Datum: x = 0 on the trim's upright centreline, positive towards the door; y = 0 at the front of the steel jamb, positive backwards; z = 0 at the worktop.

- Finishes the narrow front strip of an oven, left of its door.
- Space to fill: x -11.5 to 11.5, z 20 to 290. The front should be flush with the door at y -19.
- Outer corners: follow the body, radius 12 mm at the top and 8 mm at the bottom.
- Cover: 0.5 mm sheet, flush with the outside, from z 28 up, front edge at y 3. No raw edge should show.
- Base: its upturned side flange stands just inside the cover, from y 3.5 backwards and up to z 40.
- Jamb: 3.5 mm screws can come through it from behind at x 0, z 48 and 256.
- Hinge pin: its 7 mm head, centred at y -9.5, z 27, reaches in to x 10.5 and turns.
- Heat: perhaps 120 °C beside the oven's mouth.
- 100,000 a year, visible surface.

A hollow moulded shell gives the rounded, visible front in one piece. Flame-retardant PBT-GF30 suits the heat beside the mouth. Walls are 2.5 mm, with 1 degree of draft over the 19 mm depth and 2 mm radii round the front.

Two cored bosses, 7.2 mm across with 3 mm pilots, run back from the front wall to the jamb. The screws enter from behind, so none shows.

Along the top and outer side the shell continues to y 2.8, 0.2 mm short of the cover. A thinner lip, set in by 0.7 mm, goes on to y 5.5 under the cover. That is the sheet's 0.5 mm plus 0.2 mm of play, so the outside stays flush and the cut edge is covered from behind. On the outer side this lip starts at z 42, 2 mm above the base's flange. Lower down nothing covers the cut edge from behind, as the flange starts 0.5 mm further back: from z 28 to 42 the 0.2 mm joint is open to the inside. A lip there that ends at y 3.3 must be added to close it; it would clear the flange by 0.2 mm.

A notch 8.2 mm high in the door-side wall clears the 7 mm pin head. It is open at the back, so the mould needs no slide. Two shallow creases, 0.8 mm deep, cross the front.

The model, in FreeCAD:

```python
"""Left trim."""

import FreeCAD as App
import Part
from FreeCAD import Vector
from math import radians, sqrt, tan

HEIGHT = 290
FOOT_H = 20
TOP_R, BOTTOM_R = 12, 8
TRIM_W = 23
FRONT = 19
T = 0.5
WALL, DRAFT = 2.5, 1  # mouldings
BOSS_PILOT = 3
CLIP_T = 0.5
DIMPLE = 1.5
COVER_Y = DIMPLE + CLIP_T + 2 * T
BOSS_Z = (48, 256)
HINGE_Y = -9.5
HINGE_Z = 27
PLAY = 0.2
LAMP_Z = 266


def peg(point, d, h, draft):
    """A drafted round pin that reaches forward from the point."""
    return Part.makeCone(
        d / 2, d / 2 - h * tan(radians(draft)), h, Vector(*point), Vector(0, -1, 0)
    )


def bosses(body, points, h, d, pilot):
    """Adds cored screw bosses that reach forward from the points to the wall, h away."""
    for p in points:
        body = body.fuse(peg(p, d, h + 0.5, -0.6))
    for p in points:
        body = body.cut(peg(p, pilot, h, 0.5))
    return body


def rect(x, z, width, height, y):
    """An upright rectangular wire centred on x, z."""
    w, h = width / 2, height / 2
    corners = [(x - w, z - h), (x + w, z - h), (x + w, z + h), (x - w, z + h), (x - w, z - h)]
    return Part.makePolygon([Vector(cx, y, cz) for cx, cz in corners])


def drafted_block(x, z, width, height, y, depth, draft):
    """A block that narrows from y to y + depth."""
    shrink = 2 * abs(depth) * tan(radians(draft))
    return Part.makeLoft(
        [
            rect(x, z, width, height, y),
            rect(x, z, width - shrink, height - shrink, y + depth),
        ],
        True,
        True,
    )


def cheek_outline(width, side, inset, y=0):
    edge = side * (width / 2 - inset)
    low, high = FOOT_H + inset, HEIGHT - inset
    top, bottom = TOP_R - inset, BOTTOM_R - inset
    k = 1 - sqrt(0.5)  # middle of a corner arc, as a share of its radius

    p1 = Vector(-edge, y, low)
    p2 = Vector(edge - side * bottom, y, low)
    m1 = Vector(edge - side * bottom * k, y, low + bottom * k)
    p3 = Vector(edge, y, low + bottom)
    p4 = Vector(edge, y, high - top)
    m2 = Vector(edge - side * top * k, y, high - top * k)
    p5 = Vector(edge - side * top, y, high)
    p6 = Vector(-edge, y, high)
    curves = [
        Part.LineSegment(p1, p2),
        Part.Arc(p2, m1, p3),
        Part.LineSegment(p3, p4),
        Part.Arc(p4, m2, p5),
        Part.LineSegment(p5, p6),
        Part.LineSegment(p6, p1),
    ]
    return Part.Wire([c.toShape() for c in curves])


def drafted_cheek(width, side, inset, depth):
    """The cheek's outline, drawn forward by depth with draft."""
    front_inset = inset + depth * tan(radians(DRAFT))
    return Part.makeLoft(
        [
            cheek_outline(width, side, inset),
            cheek_outline(width, side, front_inset, -depth),
        ],
        True,
        True,
    )


def cheek_room(width, side):
    """The hollow of a cheek, with a notch for the hinge pin's head."""
    room = drafted_cheek(width, side, WALL, FRONT - WALL)
    notch = drafted_block(-side * width / 2, HINGE_Z, 8, 8.2, 0, -(4 - HINGE_Y), DRAFT)
    return room.fuse(notch)


def cheek(width, side, crease_z):
    """The moulded shell beside the door, with its two creases and a lip that reaches under the cover."""
    shell = drafted_cheek(width, side, 0, FRONT)
    front = min(shell.Faces, key=lambda f: f.CenterOfMass.y)
    shell = shell.makeFillet(2, front.Edges).cut(cheek_room(width, side))
    for inset, low, reach in ((0, FOOT_H + BOTTOM_R, COVER_Y - PLAY), (T + PLAY, FOOT_H + 22, COVER_Y + 2.5)):
        back = Vector(0, reach, 0)
        span = Part.makeBox(width, reach, HEIGHT, Vector(side * WALL - width / 2, 0, low))
        outer = Part.Face(cheek_outline(width, side, inset)).extrude(back)
        inner = Part.Face(cheek_outline(width, side, WALL - inset / 2)).extrude(back)
        lip = outer.cut(inner).common(span)
        shell = shell.fuse(lip)
    for z, turn in ((LAMP_Z, 0), (crease_z, side * 12)):
        crease = drafted_block(0, z, 2 * width, 4, -FRONT, 0.8, 40)
        crease.rotate(Vector(0, -FRONT, z), Vector(0, -1, 0), turn)
        shell = shell.cut(crease)
    return shell


trim = cheek(TRIM_W, -1, 61)
trim = bosses(trim, [(0, 0, z) for z in BOSS_Z], FRONT - WALL, 7.2, BOSS_PILOT)

result = trim.removeSplitter()
Part.show(result)
```
